The cutting deck of a remote-controlled mower needs its upper plate, which carries the engine and covers knives sweeping a 550 mm circle. From the crankshaft's axis: the engine has a 60 mm pilot and three M8 threads on a 203 mm circle, one straight ahead; the generator stands on a slide, clamped by four studs welded to this plate, and its shaft, 22 mm across, passes down 234 behind and shifts 20 either way; hanger lugs stand at 183 left and right, 124 ahead and 200 behind. A skirt, 576 mm wide outside and 306 to its rear face, closes the sides beneath. The front is open, with flaps on a rod 408 ahead and 18 below the upper face. The frame leaves 612 mm between its sides, and gearboxes narrow this to 456 from 198 behind. Engine and generator weigh 17 kg and shake. Wet grass sticks to it. 300 a year.

Nearly everything here is a hole pattern in a flat plate, so I laser-cut it from 3 mm S235, which also welds easily to skirt and lugs.

It is 580 mm wide, 2 more than the skirt on each side, to give the fillet weld a ledge, and still 16 clear of the frame. The rear corners are cut off at 45 degrees, following the skirt, so that the deck can rise between the gearboxes.

The front edge has no skirt to stiffen it. I fold a 38 mm lip there, 45 degrees down and forward, which also shelters the flaps' rod.

The engine's pilot drops into a hole of 60.5 mm and its bolts pass through 9 mm holes from below. The generator's shaft gets a slot 26 wide and 66 long, for its 20 mm of movement either way.

CAD program (CadQuery, mm):

```python
"""Deck top. z = 0 is its upper face."""

import math
import cadquery as cq

SIDES = (-1, 1)
CLEAR = {4: 4.5, 5: 5.5, 6: 6.6, 8: 9, 10: 11, 16: 17, 20: 21}  # clearance holes
DECK_T = 3
DECK_HALF = 288
DECK_CORNER = 130
DECK_FRONT = -420
DECK_LIP = 38
DECK_REAR, DECK_REAR_HALF = 306, 112
ENGINE_PCD, ENGINE_PILOT = 203, 60
GENERATOR_Y = 234
GENERATOR_SLIDE = 40
SHAFT_HOLE = 26


def polar(centre, radius, degrees):
    return (centre[0] + radius * math.cos(math.radians(degrees)), centre[1] + radius * math.sin(math.radians(degrees)))


ENGINE_BOLTS = [polar((0, 0), ENGINE_PCD / 2, a) for a in (30, 150, 270)]

edge, rear = DECK_HALF + 2, DECK_REAR + 2
lip_end = polar((DECK_FRONT, 0), DECK_LIP, 225)
inner_bend = (DECK_FRONT + DECK_T * math.tan(math.radians(22.5)), -DECK_T)

part = (
    cq.Workplane("YZ")
    .polyline([(rear, 0), (DECK_FRONT, 0), lip_end, polar(lip_end, DECK_T, 315), inner_bend, (rear, -DECK_T)])
    .close()
    .extrude(edge, both=True)
    .edges(cq.selectors.NearestToPointSelector((0, DECK_FRONT, 0)))
    .fillet(2 * DECK_T)
    .edges(cq.selectors.NearestToPointSelector((0, *inner_bend)))
    .fillet(DECK_T)
)

for s in SIDES:
    corner = (
        cq.Workplane("XY")
        .polyline([(s * edge, DECK_CORNER + 1), (s * edge, rear), (s * (DECK_REAR_HALF + 1), rear)])
        .close()
        .extrude(-DECK_T)
    )
    part = part.cut(corner)

holes = (
    cq.Workplane("XY")
    .circle((ENGINE_PILOT + 0.5) / 2)
    .pushPoints(ENGINE_BOLTS)
    .circle(CLEAR[8] / 2)
    .pushPoints([(0, GENERATOR_Y)])  # the generator's slide covers this slot
    .slot2D(GENERATOR_SLIDE + SHAFT_HOLE, SHAFT_HOLE, 90)
    .extrude(-DECK_T)
)

result = part.cut(holes)
```
